We need the small bevel gear that takes the motor's torque to the cross shaft of a motorised desk model. The axes meet at 90°; measure everything from that point along the motor's axis. The mating gear has 20 teeth of module 1.5, 20° pressure angle and a 6.5 mm face, and must turn at 0.6 of motor speed. On the motor side sits a brass hub. Its 8.5 mm shoulder lies at 16.2 mm, and a spigot, 7 mm across and 5 mm long, points from there toward the meeting point; its straight knurl stands 0.15 mm proud of the 7 mm. A fixed boss begins at 16.5 mm. Torque is 0.2 N m in use and 0.54 N m for some seconds when a student jams the model. It runs at 100 rpm, both ways, indoors and greased. We build 100 a year.

A ratio of 0.6 against 20 teeth gives 12 teeth. Their mean radius is 7.3 mm, so the jam puts 0.54/0.0073 = 74 N on a tooth, about 35 MPa at its root. That is close to what PETG bears, so the gear is printed solid, small end down, with every layer running across the teeth. At 100 a year a mould would not pay.

The brass spigot is pressed in hot, and its knurl melts its own grooves. The bore is therefore only 6.96 mm, just under the spigot's 7 mm, so that the knurl bites by its full 0.15 mm. It is 5.5 mm deep, which leaves 0.5 mm at the bottom for displaced plastic. It stays blind: the small end is closed by nearly 2 mm, which ties the toes of the teeth together. At the bottom of the bore about 1.5 mm is left under the tooth roots. The back face ends flush with the hub's shoulder at 16.2 mm, 0.3 mm clear of the boss.

The model, in FreeCAD:

```python
"""Motor pinion."""

from math import acos, atan2, cos, hypot, pi, radians, sin, tan

import FreeCAD as App
import Part
from FreeCAD import Vector

END_PLAY = 0.3
LEAD_IN = 0.5
PRESSURE = radians(20)
BACKLASH = 0.25
BEVEL_MODULE, BEVEL_TEETH, BEVEL_PINION_TEETH, BEVEL_FACE = 1.5, 20, 12, 6.5
BEVEL_PINION_BACK = 16.2
KNURL_D = 7
KNURL_L = 5
KNURL_GRIP = 0.04

ORIGIN = Vector(0, 0, 0)
AXIS = Vector(0, 0, 1)


def revolved(points):
    """Solid of revolution about Z from (radius, height) points."""
    outline = Part.makePolygon([Vector(x, 0, z) for x, z in [*points, points[0]]])
    return Part.Face(outline).revolve(ORIGIN, AXIS, 360)


def bevel_point(teeth, mate, height, scale_to=1.0):
    """(radius, distance from the apex) of a point on the back cone, height modules above the pitch cone."""
    cone = atan2(teeth, mate)
    return (scale_to * BEVEL_MODULE * (teeth / 2 + height * cos(cone)), scale_to * BEVEL_MODULE * (mate / 2 - height * sin(cone)))


BEVEL_TOE = 1 - BEVEL_FACE / (BEVEL_MODULE * hypot(BEVEL_TEETH, BEVEL_PINION_TEETH) / 2)


def bevel_gap(teeth, mate):
    """The room between two straight bevel teeth, centred on +x; the apex is the origin, the gear lies toward +z."""
    cone = atan2(teeth, mate)
    virtual = teeth / cos(cone)
    pitch = BEVEL_MODULE * virtual / 2
    root, tip, half = pitch - 1.25 * BEVEL_MODULE, pitch + 1.2 * BEVEL_MODULE, pi / virtual
    base = pitch * cos(PRESSURE)
    apex = BEVEL_MODULE * mate / 2 + pitch * sin(cone)

    def flank(radius, hand):
        """Point on the involute flank at one side of the gap, laid on the back cone."""
        roll = acos(min(base / radius, 1))
        tooth = (pi / 2 - BACKLASH / 2 / BEVEL_MODULE) / virtual + tan(PRESSURE) - PRESSURE - tan(roll) + roll
        angle = hand * (half - tooth)
        x, y = radius * cos(angle), radius * sin(angle)
        return Vector(x * cos(cone), y, apex - x * sin(cone))

    middle = 0.6 * base + 0.4 * tip
    heel = Part.Wire([
        Part.LineSegment(flank(root, -1), flank(base, -1)).toShape(),
        Part.Arc(flank(base, -1), flank(middle, -1), flank(tip, -1)).toShape(),
        Part.LineSegment(flank(tip, -1), flank(tip, 1)).toShape(),
        Part.Arc(flank(tip, 1), flank(middle, 1), flank(base, 1)).toShape(),
        Part.LineSegment(flank(base, 1), flank(root, 1)).toShape(),
        Part.LineSegment(flank(root, 1), flank(root, -1)).toShape(),
    ])
    sections = []
    for f in (BEVEL_TOE - 0.1, 1.1):
        sections.append(heel.transformGeometry(App.Matrix(f, 0, 0, 0, 0, f, 0, 0, 0, 0, f, 0, 0, 0, 0, 1)))
    return Part.makeLoft(sections, True, True)


def bore(diameter, start, end, lead):
    """Cutter for a hole along Z, with a lead-in at its start."""
    r, way = diameter / 2, 1 if end > start else -1
    return revolved([(0, start), (r + lead, start), (r, start + way * lead), (r, end), (0, end)])


def bevel_pinion(back):
    """The toothed head, still without its bore, from the small end to the back face."""
    point = lambda height, f=1.0: bevel_point(BEVEL_PINION_TEETH, BEVEL_TEETH, height, f)
    heel, toe = point(-1.4), point(1, BEVEL_TOE)
    head = revolved([(0, toe[1]), toe, point(1), heel, (heel[0], back), (0, back)])
    # The seam of the blank lies in a tooth gap, so that every tooth tip is one face
    start_angle = 180 / BEVEL_PINION_TEETH
    head = head.rotated(ORIGIN, AXIS, start_angle)
    gap = bevel_gap(BEVEL_PINION_TEETH, BEVEL_TEETH)
    gaps = [gap.rotated(ORIGIN, AXIS, start_angle + i * 360 / BEVEL_PINION_TEETH) for i in range(BEVEL_PINION_TEETH)]
    return head.cut(gaps)


pinion = bevel_pinion(BEVEL_PINION_BACK)
pinion = pinion.cut(bore(KNURL_D - KNURL_GRIP, BEVEL_PINION_BACK, BEVEL_PINION_BACK - KNURL_L - LEAD_IN, END_PLAY))

result = pinion
Part.show(result)
```
